A drummer tightens the pad's rack clamp with this nut, using bare and often sweaty fingers at about 2.5 N·m, which makes up to 2.1 kN in the stud. It runs on an M6 × 1 stud that stands 20 mm out of a 12 mm washer, and 25 mm when the clamp is drawn up empty. The stud's axis is 18.8 mm above the pad's underside, below which the nut shouldn't sweep; 40,000 are needed a year.

Fingers need wide wings, and the room under the stud sets their reach: 18.6 mm from the axis. At the tips, 2.5 N·m then takes 67 N from each finger.

Wings and hub in one piece suit zinc die casting, with the thread drilled and tapped afterwards. Chrome plating keeps sweat off the zinc. The hub is 14.5 mm long and threaded all through, which spreads 2.1 kN over more than twice the stud's diameter in the softer metal. It is 11.6 mm at its widest, so its foot stays on the washer.

The wings start 5.5 mm up, where the mould parts, and rise to 20.5 mm, so the fingers work clear of the clamp's face. They thin from 3.6 mm to about 3 mm with the draft. Square edges around their gripping faces would bite into bare fingers at 67 N, so these edges are rounded to 1 mm, which still leaves a flat of about 1 mm along the top. The corners of the wings' outline have 1.5 mm, so that the rounding runs on around them. Under the wings the mould parts where the rounding meets the gripping faces, so both halves still draw. At the top they stand 16 mm apart, and the stud's end can come out between them.

The model, in CadQuery:

```python
"""Wing nut."""

import cadquery as cq

DRAFT = 1
STUD_D = 6
HUB_D, HUB_TIP_D, HUB_H, HUB_PARTING = 11.6, 10.2, 14.5, 5.5
WING_R, WING_T, WING_CORNER_Z, WING_TOP, WING_INNER_R = 18.6, 3.6, 13, 20.5, 8
GRIP_ROUND = 1  # around the gripping faces, for bare fingers

hub = HUB_D / 2

wing = (
    cq.Workplane("XZ")
    .polyline([
        (hub - 2.5, HUB_PARTING),  # hidden in the hub
        (hub, HUB_PARTING),
        (WING_R, WING_CORNER_Z),
        (WING_R - 0.6, WING_TOP),
        (WING_INNER_R, WING_TOP),
        (hub - 2, HUB_H - 1),
    ])
    .close()
    .extrude(WING_T, both=True)
    .edges("|Y")
    .fillet(1.5)
)
drafted_block = (
    cq.Workplane("XY")
    .workplane(offset=HUB_PARTING)
    .rect(4 * WING_R, WING_T)
    .extrude(WING_TOP - HUB_PARTING, taper=DRAFT)
)
wing = wing.intersect(drafted_block).faces("<Y or >Y").edges().fillet(GRIP_ROUND)

nut = (
    cq.Workplane("XZ")
    .polyline([(0, 0), (hub - 0.15, 0), (hub, HUB_PARTING), (HUB_TIP_D / 2, HUB_H), (0, HUB_H)])
    .close()
    .revolve(360, (0, 0), (0, 1))
    .faces("<Z").edges().fillet(0.4)
    .faces(">Z").edges().fillet(0.8)
    .union(wing)
    .union(wing.mirror("YZ"))
    .faces("<Z").workplane(origin=(0, 0, 0))
    .hole(STUD_D)
)

result = nut
```
